Design the top cover over a drone's electronics bay. It keeps fingers and loose battery leads off the boards, lets their heat out and stays on while settings are loaded. 2,000 a year; dry weather only.

Datum: the front fixing hole, on the centreline; y aft. The part lies on a flat frame 66 wide, from y -5 to 63, with an opening of 50 x 52 centred at y 31. The frame has M2 holes at (0, 0) and (±28.5, 48). Four screw heads, 4 across and 1.6 high, stand on it at (±28.5, 0) and (±28.5, 57).

A USB-C socket faces up at (12.5, 32), and its plug is 12.35 x 6.5. The bay is 68 wide at this height and starts at y -20. Behind it a bulkhead, level with the frame's top, runs from y 64 to 72.

A flat sheet with many holes suits laser-cut plywood, 2 mm thick. The cover is 66 mm wide and runs from y -15 to 70, so it also shields the space ahead of the frame and laps onto the bulkhead.

The vents are 5.5 mm holes in staggered rows, 9.5 mm apart across and 8 mm along, which leaves webs of about 4 mm. There are 54. Those over the frame's border pass no air, but two of them fall on the front screw heads and give them room, so the cover lies flat. Notches in the sides clear the rear pair.

The USB window is 14 x 7.5 mm, with at least 0.5 mm round the plug. Vents that would break into it or leave a thin web beside it are left out. Three M2 screws hold the cover.

The part in build123d (millimetres):

```python
"""Vented cover. y runs aft from the drone's nose, so the brief's datum, the front fixing hole, lies at y 96. The underside is z = 0."""

from build123d import *

PLY = 2  # thickness of the sheet
SIDES = (1, -1)  # left, right
M2_CLEAR = 2.2
FRAME_HALF = 33
FRAME_R = 9
POSTS = [(x, y) for x in (-28.5, 28.5) for y in (96, 153)]
STACK_Y = 120.5
COVER_Y, COVER_PITCH, COVER_HOLE = (81, 166), (9.5, 8), 5.5
COVER_SCREWS = [(0, 96), (-28.5, 144), (28.5, 144)]
USB_WINDOW = (14, 7.5)  # for a USB-C plug of 12.35 x 6.5
SOCKETS = {"receiver": (-17, -25), "gps": (-5.5, -25), "camera": (5.5, -25), "video": (16, -25), "left esc": (21.2, 8), "left servo": (21.2, 16.5),
           "right esc": (-21.2, 8), "right servo": (-21.2, 16.5), "power": (0, 20.2), "usb": (12.5, 7.5), "link": (-12.5, 0)}


def outline(corners, radius=0.0):
    """A flat face through the corners; radius is one for all, or one for each."""
    with BuildSketch() as sketch:
        Polygon(*corners, align=None)
        for corner, r in zip(corners, radius if isinstance(radius, list) else [radius] * len(corners)):
            if r:
                fillet(sketch.vertices().sort_by_distance(corner)[0], r)
    face = sketch.sketch.face()
    return face if face.normal_at().Z > 0 else -face


def oblong(x0, x1, y0, y1, radius=0.0):
    return outline([(x0, y0), (x1, y0), (x1, y1), (x0, y1)], radius)


across, along = COVER_PITCH
rows = [(POSTS[0][1] + k * along, 6 if k % 2 else 7) for k in range(-1, 9)]
vents = [((i - (count - 1) / 2) * across, y) for y, count in rows for i in range(count)]
vents = [(x, y) for x, y in vents if (x, y) not in COVER_SCREWS and not (abs(x) > 20 and y > COVER_SCREWS[1][1])]
usb = Vector(SOCKETS["usb"]) + (0, STACK_Y)
vents = [vent for vent in vents if (usb - vent).length > along + 1]
with BuildPart() as cover:
    with BuildSketch():
        add(oblong(-FRAME_HALF, FRAME_HALF, *COVER_Y, [FRAME_R, FRAME_R, 1, 1]))
        with Locations(*vents):
            Circle(COVER_HOLE / 2, mode=Mode.SUBTRACT)
        with Locations(usb):
            RectangleRounded(*USB_WINDOW, 1.5, mode=Mode.SUBTRACT)
        with Locations(*COVER_SCREWS):
            Circle(M2_CLEAR / 2, mode=Mode.SUBTRACT)
        with Locations(*[(side * FRAME_HALF, POSTS[1][1]) for side in SIDES]):
            SlotOverall(16, 7, mode=Mode.SUBTRACT)  # clears the rear screws
    extrude(amount=PLY)

result = cover.part
```
